Liquid leaves a drone's HDPE spray tank through a fitting in the floor of its sump. The floor is 3 mm thick, has a 16 mm hole and lies 62 mm above the ground. The joint must be permanent and tight against pesticide. From the fitting a hose runs off level, through a bought push-in connector with an M10 x 1 thread 7 mm long and an O-ring that seals on a flat face. A pump draws up to 5 litres a minute, with only the tank's own head behind it. Keep at least 40 mm clear above the ground. Yearly number: 300.

A lasting joint to an HDPE tank is a weld, so the fitting is HDPE too. It is turned from rod, with a 15.8 mm spigot that fills the hole through the wall and a 32 mm shoulder that spin-welds to the floor's underside.

The body hangs only 18 mm below the tank, which leaves 44 mm to the ground. That is possible because the flow turns inside it: an 11 mm bore comes down from the tank and meets a level M10 x 1 port 9 mm under the floor. At 5 litres a minute the liquid moves at 0.9 m/s in the bore.

A flat milled 13.5 mm from the axis gives the O-ring its face. The port has 8 mm of thread before it breaks into the bore, enough for the connector's 7 mm. Flat and port are cut in one set-up, so they are square to each other.

The model, in build123d:

```python
"""Tank outlet."""

import math
from build123d import *

PITCH = {2.5: 0.45, 3: 0.5, 4: 0.7, 5: 0.8, 6: 1, 8: 1, 10: 1}  # M8 and M10 are the fine threads
TANK_WALL = 3
OUTLET_HOLE, OUTLET_D, OUTLET_H, OUTLET_BORE, OUTLET_PORT, OUTLET_THREAD, OUTLET_TAP = 16, 32, 18, 11, 9, 10, 11
OUTLET_FLAT = 13.5  # the connector's O-ring seals on it


def half_section(points):
    """A turned piece's section from (radius, z) points."""
    with BuildSketch(Plane.XZ, mode=Mode.PRIVATE) as section:
        Polygon(*points, align=None)
    return section.sketch


def turned(points):
    with BuildPart() as piece:
        revolve(half_section(points), Axis.Z)
    return piece.part


def drill_point(d):
    return d / 2 * math.tan(math.radians(20))


def bore(d, depth, at, way, lead=0.0, point=False):
    """The room of a hole that enters at a point along a way, with its lead-in and the drill's point."""
    r = d / 2
    mouth = [(r + lead, 0), (r, lead)] if lead else [(r, 0)]
    return Plane(at, z_dir=way).location * turned([(0, 0), *mouth, (r, depth), (0, depth + drill_point(d) * point)])


def core_depth(d, depth):
    return depth + 2 * PITCH[d]


def tapped(d, depth, at, way):
    """The room of a blind tapped hole, with the core hole under its thread."""
    core, deep = d - PITCH[d], core_depth(d, depth)
    return Plane(at, z_dir=way).location * turned([(0, 0), (d / 2, 0), (d / 2, depth), (core / 2, depth), (core / 2, deep), (0, deep + drill_point(core))])


OUTLET_R, OUTLET_DEPTH = OUTLET_HOLE / 2 - 0.1, TANK_WALL + OUTLET_PORT + OUTLET_THREAD / 2

with BuildPart() as outlet:
    revolve(half_section([(0, -OUTLET_H), (OUTLET_D / 2, -OUTLET_H), (OUTLET_D / 2, 0), (OUTLET_R, 0), (OUTLET_R, TANK_WALL), (0, TANK_WALL)]), Axis.Z)
    split(bisect_by=Plane.YZ.offset(-OUTLET_FLAT))
    add([bore(OUTLET_BORE, OUTLET_DEPTH, (0, 0, TANK_WALL), (0, 0, -1), point=True), tapped(OUTLET_THREAD, OUTLET_TAP, (-OUTLET_FLAT, 0, -OUTLET_PORT), (1, 0, 0))], mode=Mode.SUBTRACT)

result = outlet.part
```
